The last gear stage of a robot's tool flange needs its driving shaft. A bevel gear turns it at one end, and it drives a large ring gear at the other. Positions are in mm along the shaft from the bevel pair's apex.

- Bevel gear: 12 mm bore with a 4 mm keyway, front face at 8.6, hub end at 22. A washer and an M4 screw hold it from the front.
- Then, all on 12 mm: a shim to 23, a ball bearing to 31, a spacer to 35, a needle bearing to 48.
- Ring gear: module 1, 88 teeth, axis 52.5 mm away, teeth from 50 to 66.
- The shaft goes in through a 21 mm hole that ends at 67.
- Peak torque at the ring gear is 64 N m, reversing, at about 540 rpm on this shaft, in grease.
- 400 a year.

The axis distance asks for 2 × 52.5 − 88 = 17 teeth. Their root circle is 14.5 mm, which would leave 1.25 mm of wall round a 12 mm bore, so the teeth are cut on the shaft itself.

The tooth force is 64 / 0.044 = 1,450 N. On 16 mm of face that bends the teeth at about 300 MPa, so I use 16MnCr5, case hardened. The teeth overhang the needle bearing's middle by 16.5 mm, and the 12 mm shaft sees about 150 MPa there.

A 14.4 mm collar between 48 and 50 stops the needle bearing. It lies just under the tooth roots, so the hob runs out over it. The tips measure 19 mm and pass the 21 mm hole.

The shaft ends at 9, short of the bevel gear's face, so the washer clamps the gear. That end has a keyseat 2.5 mm deep and an M4 thread. The seat is ground after hardening.

CAD program (CadQuery, mm):

```python
"""Pinion shaft."""

import math
import cadquery as cq

FINE_GRIP = 0.01
PITCHES = {4: 0.7}
CORE_HOLE = {4: 3.3}
DRILL_POINT = 140


def point_of(d):
    return d / 2 / math.tan(math.radians(DRILL_POINT / 2))


MODULE, TEETH = 1, 17
BACKLASH = 0.01  # off each tooth
PRESSURE_ANGLE = 20
KEY = 4
KEYSEAT_DEEP = 2.5
SHAFT_BEARING = (12, 28, 8)
NEEDLE_BEARING = (12, 24, 13)
TEETH_X = (50, 66)
SHAFT_D = SHAFT_BEARING[0]
NEEDLE_X = 35
ECCENTRIC_X = (21, NEEDLE_X + NEEDLE_BEARING[2])
PINION_END = 9
SHAFT_KEY = 10


def flank_of(steps=4):
    """One flank of a tooth from root to tip as (radius, angle from the tooth's middle)."""
    pressure = math.radians(PRESSURE_ANGLE)
    pitch = MODULE * TEETH / 2
    base, root, tip = pitch * math.cos(pressure), pitch - 1.25 * MODULE, pitch + MODULE

    def involute(r):
        a = math.acos(min(base / r, 1))
        return math.tan(a) - a

    half = (math.pi / 2 * MODULE - BACKLASH) / (2 * pitch) + involute(pitch)
    radii = [root + (tip - root) * k / steps for k in range(steps + 1)]
    return [(r, half - involute(r)) for r in radii]


def polar(r, angle):
    return (r * math.cos(angle), r * math.sin(angle))


def tooth_gaps(z0, z1):
    """The gaps of a spur gear; a tooth lies on X."""
    side, step = flank_of(), 2 * math.pi / TEETH
    (root, foot), (tip, crest) = side[0], side[-1]
    outline = cq.Workplane("XY", origin=(0, 0, z0)).circle(tip + 2).moveTo(*polar(root, -foot))
    for a in (k * step for k in range(TEETH)):
        outline = (
            outline.spline([polar(r, a - t) for r, t in side[1:]], includeCurrent=True)
            .lineTo(*polar(tip + 0.2, a))
            .lineTo(*polar(tip, a + crest))
            .spline([polar(r, a + t) for r, t in side[-2::-1]], includeCurrent=True)
            .lineTo(*polar(root, a + step - foot))
        )
    return outline.close().extrude(z1 - z0)


# Turned body
body = (
    cq.Workplane("XY", origin=(0, 0, PINION_END))
    .circle((SHAFT_D - FINE_GRIP) / 2)
    .extrude(ECCENTRIC_X[1] - PINION_END)
    .faces("<Z")
    .chamfer(0.3)
    .faces(">Z")
    .workplane()
    .circle(14.4 / 2)
    .extrude(TEETH_X[0] - ECCENTRIC_X[1])
    .faces(">Z")
    .workplane()
    .circle(MODULE * (TEETH + 2) / 2)
    .extrude(TEETH_X[1] - TEETH_X[0])
)

# Milled along Z on the X side, with a round end beyond each end of the key
keyseat = (
    cq.Workplane("YZ", origin=(SHAFT_D / 2 - KEYSEAT_DEEP, 0, PINION_END + SHAFT_KEY / 2))
    .slot2D(SHAFT_KEY + KEY, KEY, 90)
    .extrude(KEYSEAT_DEEP)
)

# Blind thread, with the core hole some spare pitches deeper
size, depth, spare = 4, 10, 3
core, deep = CORE_HOLE[size], depth + spare * PITCHES[size]
tapped = (
    cq.Workplane("XZ", origin=(0, 0, PINION_END))
    .polyline([
        (0, 0),
        (size / 2, 0),
        (size / 2, depth),
        (core / 2, depth),
        (core / 2, deep),
        (0, deep + point_of(core)),
    ])
    .close()
    .revolve(360, (0, 0), (0, 1))
)

result = body.cut(tooth_gaps(*TEETH_X)).cut(keyseat).cut(tapped)
```
